Background: a belt drives a strain-wave reducer through the cheek of a robot arm. This part carries the input shaft's bearings and closes the reducer's grease room.

Distances are from the cheek's outer face; plus is outward.

- Cheek: 9 mm thick, 48 mm bore, eight M3 clearance holes on a 56 mm circle.
- Reducer: against the inner face at −9, with M3 threads on the same circle. Its 48 mm cavity takes a spigot down to −13. The wave generator ends at −15.
- Shaft: 8 mm, in two bearings 8 × 16 × 5 mm, with a lip seal 12 mm outside and 3 mm wide on the grease side.
- Belt: 6 mm wide, pull 60 N, centred at +7.5. Its pulley is 26 mm across, and may be hollowed to 21 mm inside from +4 to +6.4.
- Speed up to 5,000 rpm.
- A cover leaves 14 mm above the cheek.
- Quantity: 200 a year.

What matters is that shaft, seal and reducer share one axis. So the part is turned from 6061, with the bearing and seal seats cut in one chucking. The spigot and its O-ring groove are cut in the same one, behind the flange with a grooving tool, before the piece is parted off. A second chucking would set the reducer off the shaft's axis by its own runout.

The spigot is 47.98 mm and runs through the cheek into the reducer's cavity, so it centres one on the other. An O-ring there closes the grease room outside; the lip seal closes it at the shaft.

The bearings stand 10 mm apart. A slim 20 mm nose carries the outer one out to +6, inside the hollow pulley with 0.5 mm to spare all round. The belt then pulls only 4 mm beyond that bearing's middle. The outer bearing takes 60 × 14 / 10 = 84 N, the inner one 24 N. Both outer rings slip into a 16.02 mm bore and are bonded.

The 63 mm flange is 3 mm thick. Eight long M3 screws pass through it and the cheek into the reducer, so one set holds all three.

The model, in CadQuery:

```python
"""J3 adapter. z runs outward from the reducer's output face; the cheek's outer face is at z = 36."""

import cadquery as cq

LEAD_IN = 0.5
PLAY = 0.02
FORK_HALF = 54
CHEEK_Y = 63

# flat strain wave reducer unit size 17
SIZE_17_LENGTH = 27
SIZE_17_RING = (56, 3, 8)  # pitch circle, screw and count in the housing
SIZE_17_CAVITY = (48, 4)  # diameter, depth left for the adapter's spigot

BEARINGS = {"688": (8, 16, 5)}  # sealed on both sides, 2RS
CORD_GROOVE = (0.8, 1.4)
SEALS = {8: (12, 3)}  # radial lip seals by their shaft: outside, width
SEAL_STOP = 0.8
SEAL_ROOM = 0.2
J3_OUTPUT_Y = SIZE_17_LENGTH - FORK_HALF  # the reducer bears on the near cheek's inner face
J3_FLANGE, J3_NOSE, J3_SPAN = (63, 3), 20, 10  # span: from bearing to bearing
CLEARANCE = {3: 3.4}
RIM_EDGE = 0.3  # chamfer on the thin rim in front of the seal

J3_CHEEK_Z = CHEEK_Y + J3_OUTPUT_Y  # in the reducer's coordinates
J3_SPIGOT_Z = SIZE_17_LENGTH - SIZE_17_CAVITY[1]
J3_FLANGE_Z = J3_CHEEK_Z + J3_FLANGE[1]

shaft, bearing_d, bearing_width = BEARINGS["688"]
seal_d, seal_width = SEALS[shaft]
rim_z = J3_SPIGOT_Z + SEAL_STOP
seat_z = rim_z + seal_width + SEAL_ROOM
J3_NOSE_Z = seat_z + J3_SPAN + bearing_width

spigot_r = (SIZE_17_CAVITY[0] - PLAY) / 2
flange_r = J3_FLANGE[0] / 2
nose_r = J3_NOSE / 2
rim_r = (shaft + 1.5) / 2
seal_r = seal_d / 2
seat_r = (bearing_d + PLAY) / 2  # an outer ring slips in; it floats there, or is bonded

# (radius, z) along the outside and the bore, with every standing edge chamfered
outside = [
    (spigot_r - LEAD_IN, J3_SPIGOT_Z),
    (spigot_r, J3_SPIGOT_Z + LEAD_IN),
    (spigot_r, J3_CHEEK_Z),
    (flange_r - LEAD_IN, J3_CHEEK_Z),
    (flange_r, J3_CHEEK_Z + LEAD_IN),
    (flange_r, J3_FLANGE_Z - LEAD_IN),
    (flange_r - LEAD_IN, J3_FLANGE_Z),
    (nose_r, J3_FLANGE_Z),
    (nose_r, J3_NOSE_Z - LEAD_IN),
    (nose_r - LEAD_IN, J3_NOSE_Z),
]
bore = [
    (rim_r + RIM_EDGE, J3_SPIGOT_Z),
    (rim_r, J3_SPIGOT_Z + RIM_EDGE),
    (rim_r, rim_z - RIM_EDGE),
    (rim_r + RIM_EDGE, rim_z),
    (seal_r, rim_z),
    (seal_r, seat_z - LEAD_IN),
    (seal_r + LEAD_IN, seat_z),
    (seat_r, seat_z),
    (seat_r, J3_NOSE_Z - LEAD_IN),
    (seat_r + LEAD_IN, J3_NOSE_Z),
]
piece = cq.Workplane("XZ").polyline(outside + bore[::-1]).close().revolve(360, (0, 0, 0), (0, 1, 0))

# cord groove around the spigot
groove = (
    cq.Workplane("XY", origin=(0, 0, J3_SPIGOT_Z + 2 - CORD_GROOVE[1] / 2))
    .circle(spigot_r + 1)
    .circle(SIZE_17_CAVITY[0] / 2 - CORD_GROOVE[0])
    .extrude(CORD_GROOVE[1])
)

# through the cheek into the reducer
pcd, screw, count = SIZE_17_RING
screw_holes = (
    cq.Workplane("XY", origin=(0, 0, J3_CHEEK_Z))
    .polarArray(pcd / 2, 0, 360, count)
    .circle(CLEARANCE[screw] / 2)
    .extrude(J3_FLANGE[1])
)

result = piece.cut(groove).cut(screw_holes)
```
